- This is the standing part of a direct-drive propeller motor. It holds stator and bearings on top of a cast pod.
- Heights are from the pod's top face, radii from the rotor's axis.
- Pod: a 50 mm opening, and four M4 bolts from below at radius 34, on the diagonals. Their tips reach height 7.
- Stator: bore 30, from 11 to 31 high; its coils reach down to 8.5 and out to radius 39.
- Shaft: 12 mm, in two bearings 12 x 24 x 6. A retaining ring on the shaft bears up on the lower bearing at height 0. A spring washer presses on the upper one at height 31.
- A magnet ring, 85 inside, turns above height 7.
- Three 3.2 mm motor leads rise 22 to 26 from the axis.
- Loads: 150 N upward along the shaft, 5.7 N m of torque, up to 4,000 rpm.
- Rain and spray mist; 1,200 a year.

Bearings, stator and pod must share one axis, so this is a turned part in 6061-T6. A 1.5 mm high spigot, 49.7 mm across, centres it in the pod's opening.

The thrust pulls the shaft up. The lower bearing therefore sits in a seat open from below and pushes up against a 21 mm land, so the 150 N doesn't rely on a press fit. The upper bearing drops in from above, with its centre 25 mm higher. Both seats are 23.99 mm, a light press on the 24 mm rings.

The tower is 29.96 mm across, which leaves a thin glue gap inside the stator and 3 mm of wall round the upper bearing; the lower one, in the flange, has at least 5.5 mm. A 34 mm shoulder sets the stator's height. The flange is 6 mm thick: full depth for the M4 threads, and 2.5 mm clear of the coils. The bolt tips stand 1 mm out of it and clear the coils by 1.5 mm. Torque loads each bolt with only 5.7 / (4 × 0.034) = 42 N. Four 19 mm windows pierce the flange, and the leads rise through one.

The part in build123d (millimetres):

```python
"""Motor base."""

import math
from build123d import *

POD_OPENING = 50
MOTOR_BOLT_R = 34
BASE_D = 86
BASE_T = 6
BASE_WINDOW = 19
BASE_WINDOW_R = 27
SPIGOT_H = 1.5
BASE_LIP = 1.5
BASE_LIP_R = 38.5
STATOR_Z = 11
STATOR_L = 20
STATOR_BORE = 30
STATOR_SHOULDER = 34
BEARING_W = 6
BEARING_LAND = 21
BEARING_SEAT = 23.99
TOWER_TOP = STATOR_Z + STATOR_L


def cos(degrees):
    return math.cos(math.radians(degrees))


def sin(degrees):
    return math.sin(math.radians(degrees))


MOTOR_BOLTS = [(MOTOR_BOLT_R * cos(a), MOTOR_BOLT_R * sin(a)) for a in (45, 135, 225, 315)]
BASE_WINDOWS = [(BASE_WINDOW_R * cos(a), BASE_WINDOW_R * sin(a)) for a in (0, 90, 180, 270)]


def turned(*profile):
    """A solid of revolution about z from (radius, z) corners."""
    with BuildPart() as part:
        with BuildSketch(Plane.XZ):
            Polygon(*profile, align=None)
        revolve(axis=Axis.Z)
    return part.part


seat, land, tower, rim, spigot = BEARING_SEAT / 2, BEARING_LAND / 2, STATOR_BORE / 2 - 0.02, BASE_D / 2, POD_OPENING / 2 - 0.15
with BuildPart() as part:
    add(turned((seat + 0.3, -SPIGOT_H), (spigot - 0.4, -SPIGOT_H), (spigot, 0.4 - SPIGOT_H), (spigot, 0), (rim, 0), (rim, BASE_LIP), (BASE_LIP_R, BASE_LIP),
        (BASE_LIP_R, BASE_T), (STATOR_SHOULDER / 2, BASE_T), (STATOR_SHOULDER / 2, STATOR_Z),
               (tower, STATOR_Z), (tower, TOWER_TOP - 0.4), (tower - 0.4, TOWER_TOP), (seat + 0.3, TOWER_TOP), (seat, TOWER_TOP - 0.3),
               (seat, TOWER_TOP - BEARING_W), (land, TOWER_TOP - BEARING_W),
               (land, BEARING_W), (seat, BEARING_W), (seat, 0.3 - SPIGOT_H)))
    with Locations(*BASE_WINDOWS):
        Cylinder(BASE_WINDOW / 2, 2 * BASE_T, mode=Mode.SUBTRACT)
    with Locations(*MOTOR_BOLTS):
        Cylinder(2, 2 * BASE_T, mode=Mode.SUBTRACT)

result = part.part
```
